Five motor leads pass a spinning rotor with little room. Please design the piece that keeps them off it.

Datum: the rotor's axis and the flat web above the rotor; x points along the leads' way, depths count down from the web.
- Leads: three of 1.8 and two of 0.7, side by side from y = −3.5 to 3.9. They run outward in a groove 10 wide in the web, turn down with their middles at x = 42.2, and leave at 25.6 depth, where a fixed plate begins.
- Rotor: 77.6 across, from 4.6 depth downward, up to 1,680 rpm.
- Stator: 70 across, already in place when this piece goes in from below.
- Web: two M2 threads at (36.6, ±7.8).
- The leads' channel in the housing wall reaches radius 43.6 and ends in arcs of 6.2 radius about the two threads.

Heat to about 90 °C, and steady vibration. 1,000 a year.

Between the rotor's edge at 38.8 and the nearest lead at 41.3 there are 2.5 mm. Steel sheet fits in there and stays stiff: 304 stainless, 0.8 thick, laser-cut and bent once.

The long leg stands with its inner face at x = 40. That leaves 1.2 to the rotor and 0.5 to the thickest leads. It reaches 25.1 below the web, 0.5 short of the plate, so the leads are covered almost all the way down.

The short leg lies flat on the web and closes the groove from below where the rotor passes. Its inner edge is an arc of 35.3 radius, so the piece passes the stator, 35 in radius, with 0.3 to spare. Two 2.4 holes take the M2 screws; their heads, 2 high, end 1.8 above the rotor.

At 21 wide the guard covers the leads generously and still clears the channel's round ends by about 1. The bend is 0.8 inside, one sheet thickness. Tumbling takes off burrs that could cut insulation.

The part in build123d (millimetres):

```python
"""Lead guard. An angle of sheet between the leads and the rotor; z = 0 under the leg that is screwed to the web."""

from math import cos, radians, sin
from build123d import *

CLEARANCE = {2: 2.4, 2.5: 2.9, 3: 3.4}
Z_WEB = 42.6
CHANNEL_R = 37.4
CHANNEL_ARC = 24
GUARD_T, GUARD_W, GUARD_X, GUARD_EDGE_R, Z_GUARD = 0.8, 21, 40, 35.3, 17.5
GUARD_SCREW = 2
GUARD_SCREWS = [(CHANNEL_R * cos(radians(a)), CHANNEL_R * sin(radians(a))) for a in (-CHANNEL_ARC / 2, CHANNEL_ARC / 2)]
GUARD_H = Z_WEB - Z_GUARD

with BuildPart() as guard:
    with BuildSketch(Plane.XZ):
        inner, foot = GUARD_EDGE_R - 3, GUARD_T - GUARD_H
        Polygon((inner, 0), (GUARD_X, 0), (GUARD_X, foot), (GUARD_X + GUARD_T, foot), (GUARD_X + GUARD_T, GUARD_T), (inner, GUARD_T), align=None)
    extrude(amount=GUARD_W / 2, both=True)
    across = guard.edges().filter_by(Axis.Y)
    inside, outside = (across.sort_by_distance((GUARD_X + t, 0, t))[0] for t in (0, GUARD_T))
    fillet(inside, GUARD_T)
    fillet(outside, 2 * GUARD_T)
    Hole(GUARD_EDGE_R)
    with Locations(*GUARD_SCREWS):
        Hole(CLEARANCE[GUARD_SCREW] / 2)

result = guard.part
```
